240 a year, two in each tow tractor. The battery drawer's slides are screwed to welded supports, and the gap between slide and support varies from 0 to 3 mm. Each slide already has one shim of 2 mm; design its partner, so that the fitter can fill the gap to the nearest millimetre.

Measured from the slide's front end, four M5 threads lie on its centre line at 30, 115, 205 and 295 mm. The slide is 53 mm high and 350 long; the support's face runs from 15 to 335 mm. The support is 5 mm thick. M5 × 12 screws come through it into the slide's 5 mm web, and their tips must never reach the web's inner face, where the balls run.

With a 2 mm shim at hand, a 1 mm one gives every step: 0, 1, 2 or 3 mm.

The screws decide how it is used. A shim that isn't needed in the gap goes under the screw heads, so both shims are always in the stack. The head then always has 5 + 3 = 8 mm under it. A 12 mm screw reaches 4 mm into the web and ends 1 mm short of the balls, whatever the gap.

For that the shim must work in either place, so it is one flat strip with all four holes, 5.5 mm wide. It can't drop out or turn as loose washers would. At 290 by 40 mm it lies wholly on the support and within the slide's height, with nearly 10 mm of steel beyond the end holes. It is laser cut from DC01 sheet and zinc plated.

CAD program (build123d, mm):

```python
"""Thin slide shim."""

from functools import cache
from build123d import *

CLEAR = {3: 3.4, 4: 4.5, 5: 5.5, 6: 6.6, 8: 9, 10: 11, 12: 13.5}
SLIDE_SCREWS = (30, 115, 205, 295)
SLIDE_SHIM = (290, 40)
THIN_SHIM = 1


def holes(d, places, depth=1500):
    with Locations(*places):
        Hole(d / 2, depth)


@cache
def shim_strip(thickness):
    """Each slide always has one of 2 and one of 1. What fills the gap lies between rail and track, and the rest under the screws' heads, so that the tips always end 1 short of the web's inner face."""
    with BuildPart() as part:
        with BuildSketch():
            with Locations(((SLIDE_SCREWS[0] + SLIDE_SCREWS[-1]) / 2, 0)):
                RectangleRounded(*SLIDE_SHIM, 4)
        extrude(amount=thickness)
        holes(CLEAR[5], [(y, 0) for y in SLIDE_SCREWS])
    return part.part


result = shim_strip(THIN_SHIM)
```
